Twelve wound teeth form the stator ring of an eight-pole servo motor, and this sheet, 6 million a year, is one layer of one tooth; fifty make its 25.4 mm stack. With the motor's axis as datum, the closed ring shrinks into an 80 mm aluminium bore (0 to −0.03) and surrounds a 38 mm rotor with about 0.9 T in the gap; a 3 mm pin reaches in from the housing to 38.2 mm radius to carry 3.61 N m; and plastic end caps sit on the tooth by dowels up to 1.44 mm thick at 36.3 mm out and 5.5 mm either side. Each tooth is wound alone with 0.56 mm wire, then the ring is joined from outside.

Flux alternates at 333 Hz at 5000 rpm, so the tooth is built from 0.5 mm M400-50A sheet. Nobody can handle 6 million loose sheets: two half-sheared pegs, 1.5 mm across, lock them into packs inside the die. As drawn, the pegs would also lock each pack to the next, so in one end sheet of every fifty the die must pierce them right through, as 1.5 mm holes.

The tooth is 5.4 mm wide. It gathers 10.2 mm of bore at 0.9 T, which gives about 1.7 T in the iron. Its tip leaves a slot opening of about 1.5 mm, which is possible because the coil goes on before the ring is closed. The bore is 39 mm, for a 0.5 mm gap.

A tongue of 1 mm radius lies in the next tooth's groove with 0.03 mm of play, and the teeth butt on the flats beside it. The outside is drawn at 80.09 mm for the shrink fit. Hollows at the seams take a laser weld. A 3.1 mm notch down to 38 mm radius holds the tooth for winding and later takes the pin.

The part in CadQuery (millimetres):

```python
"""Stator lamination."""

import math
import cadquery as cq

STATOR_BORE = 80
KEY_PIN_D = 3
SHEET_T = 0.5
LOCK_D, LOCK_H = 1.5, 0.25  # half-sheared pegs, by which the die stacks the sheets into packs, true to one sheet in length
TEETH = 12
STATOR_ID, TOOTH_HALF, TIP_AT, TIP_HALF, YOKE_AT = 39, 2.7, 21, 4.5, 34.6
TONGUE_R, TONGUE_AT, TONGUE_PLAY = 1, 37.8, 0.03  # the teeth butt on the flats beside it
TOOTH_LOCKS, DOWEL_AT, DOWEL_HOLE, NOTCH_AT, KEY_PLAY = (24.5, 32.5), (36.3, 5.5), 1.5, 38, 0.1
SHRINK_TIGHT = 0.09
SLOT_ANGLE = 360 / TEETH
DOWELS = [(DOWEL_AT[0], side * DOWEL_AT[1]) for side in (-1, 1)]


def polar(radius, angle):
    return radius * math.cos(math.radians(angle)), radius * math.sin(math.radians(angle))


def above_and_below(half):
    return [*half, *[(x, -y) for x, y in reversed(half)]][::-1]


def stator_sheet():
    """One tooth with its part of the yoke; a tongue on one side lies in the next one's groove."""
    half = SLOT_ANGLE / 2
    seam = [(x, x * math.tan(math.radians(half))) for x in (YOKE_AT, STATOR_BORE)]
    corners = above_and_below([(STATOR_ID / 2 - 2, TIP_HALF - 0.5), (TIP_AT, TIP_HALF + 0.2), (TIP_AT, TOOTH_HALF), (YOKE_AT, TOOTH_HALF), *seam])
    tooth = (
        cq.Workplane("XY")
        .polyline(corners)
        .close()
        .extrude(SHEET_T)
        .edges("|Z")
        .filter(lambda e: abs(e.Center().x - TIP_AT) < 0.01 and abs(e.Center().y) > TIP_HALF)
        .fillet(0.3)
        .edges("|Z")
        .filter(lambda e: abs(e.Center().y) < TOOTH_HALF + 0.01)
        .fillet(0.25)
    )
    ring = cq.Workplane("XY").circle((STATOR_BORE + SHRINK_TIGHT) / 2).circle(STATOR_ID / 2).extrude(SHEET_T)
    tongue = cq.Workplane("XY").pushPoints([polar(TONGUE_AT, half)]).circle(TONGUE_R).extrude(SHEET_T)
    groove = cq.Workplane("XY").pushPoints([polar(TONGUE_AT, -half)]).circle(TONGUE_R + TONGUE_PLAY).extrude(SHEET_T)
    # the groove that takes the laser seam
    laser_grooves = (
        cq.Workplane("XY")
        .pushPoints([polar(STATOR_BORE / 2 + 0.6, side * half) for side in (-1, 1)])
        .circle(1)
        .extrude(SHEET_T)
    )
    # the winding machine holds the tooth by this notch, and the key pin stands in it
    notch = (
        cq.Workplane("XY")
        .box(2 * KEY_PIN_D, KEY_PIN_D + KEY_PLAY, SHEET_T, centered=(False, True, False))
        .edges("|Z")
        .fillet(0.3)
        .translate((NOTCH_AT, 0, 0))
    )
    dowel_holes = cq.Workplane("XY").pushPoints(DOWELS).circle(DOWEL_HOLE / 2).extrude(SHEET_T)
    return tooth.intersect(ring).union(tongue).cut(groove).cut(laser_grooves).cut(notch).cut(dowel_holes)


sheet = stator_sheet()
locks = [(x, 0) for x in TOOTH_LOCKS]

pegs = cq.Workplane("XY").pushPoints(locks).circle(LOCK_D / 2).extrude(SHEET_T + LOCK_H)
dents = cq.Workplane("XY").pushPoints(locks).circle(LOCK_D / 2).extrude(LOCK_H)

result = sheet.union(pegs).cut(dents)
```
